A suction frame hangs under a robot's wrist, and this piece centres the one on the other. The frame's top plate is 10 mm thick with a 40 mm bore. The wrist flange above it has a recess Ø80 and 6 mm deep, with a 22 mm bore through its middle; screw heads lie 1 mm below the recess's floor. A fixed 12 mm tube runs down the axis while the frame turns round it, and a rotary union is screwed flat against the underside of the plate. Other screws and a pin carry load and torque. The piece should stay in the plate when the frame is taken off. One per robot, 60 a year.

Two bores of different size have to share an axis, which calls for a stepped ring turned from C45 bar.

The lower step, Ø40.05, is a press fit in the plate's 40 mm bore, so the ring stays with the frame. The upper step, Ø79.96, slips into the Ø80 recess with 0.04 mm of play.

The upper step mustn't bottom, or the plate wouldn't lie flat on the flange. It is 5 mm high in a 6 mm recess. The lower one is 9 mm long in a 10 mm plate, so the rotary union can seat on the underside. The bore is 22 mm, the same as the flange's, and leaves 5 mm round the tube. The turned edges are chamfered by 0.5 mm, which leads the ring into both bores.

The part in CadQuery (millimetres):

```python
"""Centring ring."""

import cadquery as cq

EDGE = 0.5  # chamfer of turned edges
FIT = 0.04  # taken off a spigot
TOOL_RECESS = 80
RECESS_DEPTH = 6
TOOL_PILOT = 40
PLATE_T = 10
BORE = 22

result = (
    cq.Workplane("XY")
    .circle((TOOL_RECESS - FIT) / 2)
    .extrude(RECESS_DEPTH - 1)
    .edges("%CIRCLE")
    .chamfer(EDGE)
    .faces("<Z")
    .workplane()
    .circle((TOOL_PILOT + 0.05) / 2)
    .extrude(PLATE_T - 1)
    .faces("<Z")
    .edges()
    .chamfer(EDGE)
    .faces(">Z")
    .workplane()
    .hole(BORE)
    .edges("%CIRCLE")
    .edges(cq.selectors.RadiusNthSelector(0))
    .chamfer(EDGE)
)
```
